Design the distance piece that holds two 6 mm steel plates 92 mm apart in a leg drive. The outer plate is fixed to the frame. The inner one hangs on three of these pieces and carries one of the leg's two hip bearings.

From the hip axis, the three stand at 84 mm forward and 32 up, 58 back and 28 up, and 76 back and 34 down. Both plates have 9 mm holes there, for M8 screws that reach 14 mm past the plate.

When a patient stands on one foot, the inner bearing is pulled down with 2.1 kN. The plates must stay parallel so that the bearings keep in line. It is dry inside the box. With two drives per machine, plan on 1500 pieces a year.

Length and stiffness matter here: all three pieces in a drive must be equally long, or the bearing plate tilts. I turn them from 22 mm bar in 6061-T6 and face them to 92 mm.

The front one takes the largest share of the bearing's pull, 2100 x 67 / 151 = 930 N, since the other two stand 67 mm behind the axis on average. Taken as a plain cantilever, that is 930 x 0.092 = 86 N m, or about 84 MPa at the threaded end. With both plates clamped it is nearer half of that. The 22 mm diameter also gives each plate a broad ring to seat on round the screw.

Both ends are tapped M8, 18 mm deep. The screws engage over 14 mm, or 1.75 diameters, which suits aluminium, and cannot bottom. The two ends are alike, so the piece fits either way round. The edges have 0.5 mm chamfers.

CAD program (FreeCAD, mm):

```python
"""Pillar."""

import FreeCAD as App
import Part
from FreeCAD import Vector

SIDES = (1, -1)
Z = Vector(0, 0, 1)
DRIVE_X = 333
BEARING_PLATE_X = 241
PILLAR_D = 22
PILLAR_TAP = 18

PILLAR_L = DRIVE_X - BEARING_PLATE_X


def make_pillar():
    pillar = Part.makeCylinder(PILLAR_D / 2, PILLAR_L, Z * (-PILLAR_L / 2))
    pillar = pillar.makeChamfer(0.5, [e for e in pillar.Edges if isinstance(e.Curve, Part.Circle)])
    for end in SIDES:
        spot = Z * (end * PILLAR_L / 2)
        pillar = pillar.cut(Part.makeCylinder(8 / 2, PILLAR_TAP, spot, Z * -end))  # M8
        pillar = pillar.cut(Part.makeCylinder(6.8 / 2, PILLAR_TAP + 4, spot, Z * -end))
    return pillar


result = make_pillar()
Part.show(result)
```
